A robot vacuum blows its filtered air out at the top rear. Design the trim that covers the outlets and lets the air escape rearward. Datum: body centre on the floor; angles from straight back.
- It sits in a recess in the deck, floor z 76, between the lid's rim at radius 145 and the recess wall at radius 157.4, within ±40°. That wall's top edge is at z 78.6.
- Its top lies level with the lid, z 84.
- Air comes up through five slots 6 mm wide at radius 151.4. They span ±7° about 0° and ±16°, and ±4° about ±33°.
- The 2.5 mm deck has two 2.5 mm holes at radius 151.4, ±26°, reached from below.
- The fan's inlet has 410 mm² free; the outlet must not be tighter.

No load but a hand. We need 30,000 a year.

Air enters from below and must turn outward over the recess wall, so only openings above z 78.6 count. The band is a curved ABS channel, 8 mm high, open underneath, with a 2 mm top and 1.8 mm skirts.

Thirteen openings, 12.5 mm wide, pierce the outer skirt up to z 81.6. That leaves 3 mm clear above the wall: 13 × 12.4 × 3 = 480 mm², more than the fan's inlet. Bars of about 3 mm stand between them. The openings run down to the skirt's lower edge, so the mould's core forms them without slides.

Two bosses of 4.8 mm stand at ±26°, between the air slots, and take 2.2 mm screws from below. The top edges are rounded by 1.8 mm.

The model, in build123d:

```python
"""Rear band."""

import math
from build123d import *

RIB = 2
DRAFT = 0.6
BIG, SMALL, TINY = 2.9, 2.2, 2  # thread-forming screws
BOSS = {BIG: 6.2, SMALL: 4.8, TINY: 4.6}
TOP = 84
DECK = 76  # floor of the recess, on which the band stands
BAND_R, BAND_ANGLE = (145.8, 157), 40
BAND_MID = sum(BAND_R) / 2
BAND_SCREW_ANGLE, LOUVRES, LOUVRE_PITCH = 26, 13, 5.7
CUT = Mode.SUBTRACT
SIDES = (1, -1)


def tan(angle):
    return math.tan(math.radians(angle))


def polar(radius, angle):
    """A place in plan, by its angle from the nose."""
    return radius * math.sin(math.radians(angle)), -radius * math.cos(math.radians(angle))


def both(points):
    """The points and their mirror images on the other side."""
    return [(side * x, y) for side in SIDES for x, y in points]


BAND_SCREWS = both([polar(BAND_MID, 180 - BAND_SCREW_ANGLE)])


def outline(points, radius=0):
    with BuildSketch() as sketch:
        with BuildLine():
            Polyline(*points, close=True)
        make_face()
        if radius:
            fillet(sketch.vertices(), radius)
    return sketch.sketch


def rect(x0, x1, y0, y1, radius=0):
    return outline([(x0, y0), (x1, y0), (x1, y1), (x0, y1)], radius)


def patch(at, width, length, radius=0):
    return rect(at[0] - width / 2, at[0] + width / 2, at[1] - length / 2, at[1] + length / 2, radius)


def sector(inner, outer, middle, half, radius=0):
    """Part of a ring, by angles from the nose."""
    with BuildSketch() as sketch:
        with BuildLine():
            for r in (inner, outer):
                ThreePointArc(*(polar(r, middle + way * half) for way in (-1, 0, 1)))
            for way in SIDES:
                Line(polar(inner, middle + way * half), polar(outer, middle + way * half))
        make_face()
        if radius:
            fillet(sketch.vertices(), radius)
    return sketch.sketch


def prism(sketches, z0, z1, mode=Mode.ADD, lean=DRAFT, plane=Plane.XY):
    """Extrudes one sketch or several from z0 to z1; sides over 3 deep lean in by the draft."""
    way, solids = math.copysign(1, z1 - z0), []
    for face in (f for sketch in (sketches if isinstance(sketches, list) else [sketches]) for f in sketch.faces()):
        with BuildPart() as tool:
            extrude(face, abs(z1 - z0), dir=(0, 0, way))
            if lean and abs(z1 - z0) > 3:
                draft([f for f in tool.faces() if abs(f.normal_at().Z) < 0.5], Plane((0, 0, 0), z_dir=(0, 0, way)), lean)
        solids.append(plane.offset(z0).location * tool.part)
    add(solids, mode=mode)


def turn(profile, points=((0, 0),), mode=Mode.ADD, plane=Plane.XY):
    """Revolves a profile of (radius, z) at each point."""
    with BuildPart() as tool:
        revolve(Plane.XZ * outline(profile), Axis.Z)
    with Locations(*(plane.location * Pos(*point) for point in points)):
        add(tool.part, mode=mode)


def pegs(points, diameter, z0, z1, mode=Mode.ADD, lean=DRAFT, plane=Plane.XY):
    """Round bosses or holes from z0 to z1, where they have narrowed to the diameter."""
    root = diameter / 2 + (abs(z1 - z0) * tan(lean) if abs(z1 - z0) > 3 else 0)
    turn([(0, z0), (root, z0), (diameter / 2, z1), (0, z1)], points, mode, plane)


def sockets(points, diameter, mouth, bottom, lean=0, lead=0.3, plane=Plane.XY):
    """Holes with a lead-in chamfer; the diameter holds at the mouth."""
    r, way = diameter / 2, math.copysign(1, bottom - mouth)
    turn([(0, mouth), (r + lead, mouth), (r, mouth + way * lead), (r - abs(bottom - mouth) * tan(lean), bottom), (0, bottom)], points, CUT, plane)


def pilots(points, screw, mouth, bottom, plane=Plane.XY):
    """Cored pilot holes for thread-forming screws."""
    depth = math.copysign(min(abs(bottom - mouth), 5 * screw), bottom - mouth)
    sockets(points, 0.8 * screw, mouth, mouth + depth, DRAFT, plane=plane)


def louvres():
    """Exhaust openings in the band's rear skirt."""
    with BuildPart() as tool:
        with PolarLocations(BAND_R[1] + 1.5, LOUVRES, 90 - LOUVRE_PITCH * (LOUVRES - 1) / 2, LOUVRE_PITCH * LOUVRES) as places:
            notches = [place * patch((0, 0), 8, 12.5) for place in places.local_locations]
        prism(notches, DECK, TOP - 2.4)
    return tool.part


with BuildPart() as band:
    prism(sector(*BAND_R, 180, BAND_ANGLE, 2.5), DECK, TOP)
    fillet(band.faces().sort_by(Axis.Z)[-1].edges(), 1.8)
    prism(sector(BAND_R[0] + 1.8, BAND_R[1] - 1.8, 180, BAND_ANGLE - 0.7, 1), DECK, TOP - RIB, CUT)
    add(louvres(), mode=CUT)
    pegs(BAND_SCREWS, BOSS[SMALL], TOP - RIB, DECK)
    pilots(BAND_SCREWS, SMALL, DECK, TOP - RIB)

result = band.part
```
